Main winding for a four-pole, 115 V, 60 Hz motor. It carries 1.4 A continuously in a closed, fan-cooled frame; stay under 6 A/mm², with copper in less than half the wire room.

The core is 60 mm long with 24 slots at 15°. Yours are three neighbouring slots in every 90°, each needing 70 conductors. Inside its insulation a slot offers about 52 mm², between radii of roughly 29 and 40 mm. The insulation stands 3 mm out of each end.

A second winding fills the other slots. Its end turns occupy radii 28.7 to 40.4 mm, from 13 to 22 mm beyond each end of the core, and go in after yours, with 0.25 mm of paper between. The earthed frame has a 94 mm bore, and outside radius 40 mm the end shields stand at least 33 mm from the core.

The end turns settle the copper. Half of 52 mm² shared by 70 conductors would allow 0.37 mm² each in the slots. But every three slots send half of their 210 conductors each way, so 105 run side by side through the end ring described below, whose rounded section of 4.2 by 15 mm is about 61 mm². Half of that allows up to 0.29 mm² each, and 1.4 A then gives 4.8 A/mm². That leaves room for a thinner wire that is easier to draw in. The coils are of enamelled copper, wound, inserted, laced and varnished.

The end turns are the harder problem, since both windings must cross at each end. This one goes in first, so it takes the outer place: a ring from radius 40.8 to 45 mm, starting 3 mm beyond the core and ending at 18. It stays 2 mm clear of the frame's 94 mm bore.

To reach that ring the coil sides must climb outward from their slots. They do so within the 9 mm next to the insulation's ends, and so are out of the way 12 mm from the core, 1 mm before the second winding's end turns begin. The same shape repeats at both ends.

The model, in FreeCAD:

```python
"""Main winding."""

from math import cos, radians, sin, tan
import FreeCAD as App
import Part
from FreeCAD import Vector

STACK = 60
SLOTS = 24
SLOT_IN = 28.5
SLOT_ROUND = 37
TOOTH = 3.4
LINER, WEDGE_ROUND, WEDGE_END, CUFF = 0.25, 30.25, 33, 3
MAIN_ENDS = (40.8, 45, CUFF, 18)
KNUCKLE = 9


def slope(angle):
    return tan(radians(angle))


def ring(bore, d, z0, z1):
    outside = Part.makeCylinder(d / 2, z1 - z0, Vector(0, 0, z0))
    return outside.cut(Part.makeCylinder(bore / 2, z1 - z0, Vector(0, 0, z0)))


def slot_half(x, inset=0):
    return x * slope(180 / SLOTS) - (TOOTH / 2 + inset) / cos(radians(180 / SLOTS))


def slot(inset=0, start=SLOT_IN, end=SLOT_ROUND):
    """A stator slot on +x, between parallel-sided teeth: square at start, round beyond end."""
    end += inset * sin(radians(180 / SLOTS))
    points = [Vector(x, side * slot_half(x, inset), 0) for x, side in ((end, 1), (start, 1), (start, -1), (end, -1))]
    # the round is tangent to both sides
    half = slot_half(end, inset)
    centre = end + half * slope(180 / SLOTS)
    radius = half / cos(radians(180 / SLOTS))
    tip = centre + radius if end > start else centre - radius
    arc = Part.Arc(points[3], Vector(tip, 0, 0), points[0]).toShape()
    return Part.Face(Part.Wire(Part.makePolygon(points).Edges + [arc]))


def coil_side(z0, z1, end=SLOT_ROUND):
    up = Vector(0, 0, z1 - z0)
    side = slot(LINER, WEDGE_END, end).extrude(up)
    side = side.fuse(slot(2 * LINER, WEDGE_END, WEDGE_ROUND).extrude(up)).removeSplitter()
    return side.translated(Vector(0, 0, z0))


ends = MAIN_ENDS
first_slot = -1

inner, outer, start, reach = ends
belts = [90 * pole + (first_slot + k) * 360 / SLOTS for pole in range(4) for k in range(3)]
shoulder = STACK / 2 + start
top = STACK / 2 + reach

end_ring = ring(2 * inner, 2 * outer, shoulder, top)
end_ring = end_ring.makeFillet(2, [e for e in end_ring.Edges if e.CenterOfMass.z > top - 0.01])

side = coil_side(-shoulder, shoulder)
knuckle = coil_side(shoulder, shoulder + KNUCKLE, inner)
sides = [side.rotated(Vector(0, 0, 0), Vector(0, 0, 1), angle) for angle in belts]
knuckles = [knuckle.rotated(Vector(0, 0, 0), Vector(0, 0, 1), angle) for angle in belts]

winding_end = end_ring.multiFuse(knuckles).removeSplitter()
other_end = winding_end.mirror(Vector(0, 0, 0), Vector(0, 0, 1))

result = winding_end.multiFuse([other_end] + sides).removeSplitter()
Part.show(result)
```
